Under the floor of a sealed optical housing, this part holds a round silica window, 120 mm across and 4 mm thick, and keeps dust off its lower face. The floor is 2 mm sheet with a 110 mm opening, which must stay clear for the light. Six M4 nuts sit in the floor on a 148 mm circle. Purge air, 40 l/min, comes down through the floor 67 mm from the centre, at an angle that differs from place to place. The glass is sealed above by a rubber sheet 1.5 mm thick and below by an O-ring of 112 x 3 mm. Window and mount must come off from below, and no more than 20 mm may hang under the floor. Needed: 120 a year, for field dust and rain.

Glass mustn't be clamped by feel, so the metal sets the squeeze of both seals together. The rim bears on the floor and, as drawn, stands 1.2 mm above the glass, which presses the rubber sheet from 1.5 to 1.2. The groove leaves the O-ring 2.4 of its 3 mm. The glass floats between the two, so only the sum of 0.9 mm is fixed, and the softer seal yields more of it. If the O-ring took it all, it would keep 2.1 mm, and the glass would still stand 0.2 mm clear of the ledge below.

The air can arrive at any angle, so a groove 4 mm wide runs all round at 67 mm radius, open to the floor, which closes it. Twelve 2 mm jets lead inward from it, tilted up by 10° so that they sweep the glass. Their 37.7 mm² give 40 l/min a speed of 18 m/s.

The ring is 160 mm across and 15 high, in 6061 turned from tube. The air groove and the six 4.5 mm screw holes are milled and the jets drilled in an indexing jig. The bore is 110 mm and flares by 3 mm at the underside. Black anodising cuts reflections.

The model, in CadQuery:

```python
"""Window ring. Comes off from below with its window, which lies on an O-ring with its upper face on z = 0. The rim bears on the floor and so sets the squeeze of gasket and O-ring together."""

import math

import cadquery as cq

CLEAR = {3: 3.4, 4: 4.5, 5: 5.5, 6: 6.6, 8: 9, 10: 11, 12: 13.5}
LEAD_IN = 0.5
WINDOW_D = 120
WINDOW_T = 4
WINDOW_CLEAR = 110
RING_D = 160
RING_H = 15
RING_PCD = 148
RING_RECESS = 126
RING_GAP = 1.2
RING_FLARE = 3
ORING = (112, 3)
ORING_ROOM = 0.8 * ORING[1]
PLENUM_R, PLENUM_W, PLENUM_H, JET_COUNT, JET_D, JET_Z, JET_ANGLE = 67, 4, 13, 12, 2, -8.3, 10  # purge air runs round the ring and leaves it up along the glass


def jet(k):
    """A window ring's jet, from its mouth outward into the plenum."""
    turn = 360 * (k + 0.5) / JET_COUNT
    angle = math.radians(JET_ANGLE)
    mouth = cq.Plane(origin=(clear, 0, JET_Z), xDir=(0, 1, 0), normal=(math.cos(angle), 0, -math.sin(angle)))
    return (
        cq.Workplane(mouth)
        .workplane(offset=-1)
        .circle(JET_D / 2)
        .extrude(PLENUM_R - clear + 1)
        .rotate((0, 0, 0), (0, 0, 1), turn)
    )


r, glass, groove, clear = RING_D / 2, WINDOW_D / 2 + 0.25, ORING[0] / 2 + ORING[1] + 0.25, WINDOW_CLEAR / 2
ledge, floor, under, recess = -WINDOW_T - 0.5, -WINDOW_T - ORING_ROOM, RING_GAP - RING_H, RING_RECESS / 2

ring = (
    cq.Workplane("XZ")
    .polyline([(clear + RING_FLARE, under), (r - 1, under), (r, under + 1), (r, RING_GAP), (recess, RING_GAP), (recess, 0), (glass + LEAD_IN, 0), (glass, -LEAD_IN),
               (glass, ledge), (groove, ledge), (groove, floor), (clear, floor), (clear, under + RING_FLARE)])
    .close()
    .revolve(360, (0, 0, 0), (0, 1, 0))
)

plenum = (
    cq.Workplane("XY", origin=(0, 0, RING_GAP))
    .circle(PLENUM_R + PLENUM_W / 2)
    .circle(PLENUM_R - PLENUM_W / 2)
    .extrude(-PLENUM_H)
)
ring = ring.cut(plenum)

for k in range(JET_COUNT):
    ring = ring.cut(jet(k))

screws = (
    cq.Workplane("XY", origin=(0, 0, under))
    .polarArray(RING_PCD / 2, 0, 360, 6)
    .circle(CLEAR[4] / 2)
    .extrude(RING_H)
)
ring = ring.cut(screws)

result = ring
```
